- Holds a bumper switch and the fixed end of the spring that keeps a bumper flap at rest.
- Measured ahead of a bulkhead, and up from the underside of a hinge block.
- Hinge block: 20 mm high, from the bulkhead to 88 mm ahead; this part is welded flat to its side.
- Spring peg: 10 mm shank, welded in at 35 mm ahead and 42 mm up. It also ends the flap's swing and then takes up to 360 N, square to this part.
- Switch: M12 × 1 nose, 22 mm long, with a thin nut 18 mm across flats on each side; axis 18 mm ahead and 76 mm up. It must be adjustable along its axis.
- Sits low on an indoor vehicle. One on each side, so 600 a year.

Peg and switch both point square to the block's side, so a flat plate holds them and no fold is needed. It is laser-cut from S235, 6 mm thick, 53 mm wide and 94 mm high. Being flat, it serves both sides of the vehicle.

The lower 20 mm lie against the block for the weld. The peg sits 22 mm above the block's top, so the end stop bends the plate by 360 × 22 = 7.9 N m. Over 53 × 6 mm that is 25 MPa.

The peg's hole is 10.3 mm, a loose fit for welding. The switch's hole is a plain 12.5 mm: the two nuts clamp the plate between them, and moving them shifts the trip point. The plate runs 16 mm past the switch's axis at the side and 18 mm above it, which gives the nuts a full seat. It stops 2 mm short of the bulkhead.

The part in FreeCAD (millimetres):

```python
"""Switch bracket: ahead is toward -x, from the bulkhead at x = -430; up is +y, from the hinge block's underside at y = 44."""

import FreeCAD as App
import Part
from FreeCAD import Vector

WELD_PLAY = 0.3  # a cut hole round a welded spigot
FLAP_T = 6
BLOCK_Z = 54
HINGE_BLOCK = (88, 40, 20)
BRACKET_X = (-485, -432)
BRACKET_TOP = 138
FLAP_PEG_AT, FLAP_PEG = (-465, 86), (10, 14, 8)  # shank, head, head's height
BUMPER_SWITCH_AT = (-448, 120)
SENSOR_D = 12


(front, rear), sole = BRACKET_X, BLOCK_Z - HINGE_BLOCK[2] / 2
bracket = Part.makeBox(rear - front, BRACKET_TOP - sole, FLAP_T, Vector(front, sole, 0))
corners = [e for e in bracket.Edges if e.BoundBox.ZLength > FLAP_T / 2]
bracket = bracket.makeFillet(FLAP_T / 2, corners)

peg_hole = Part.makeCylinder((FLAP_PEG[0] + WELD_PLAY) / 2, FLAP_T + 2, Vector(*FLAP_PEG_AT, -1))
switch_hole = Part.makeCylinder((SENSOR_D + 0.5) / 2, FLAP_T + 2, Vector(*BUMPER_SWITCH_AT, -1))
bracket = bracket.cut(peg_hole).cut(switch_hole)

result = bracket
Part.show(result)
```
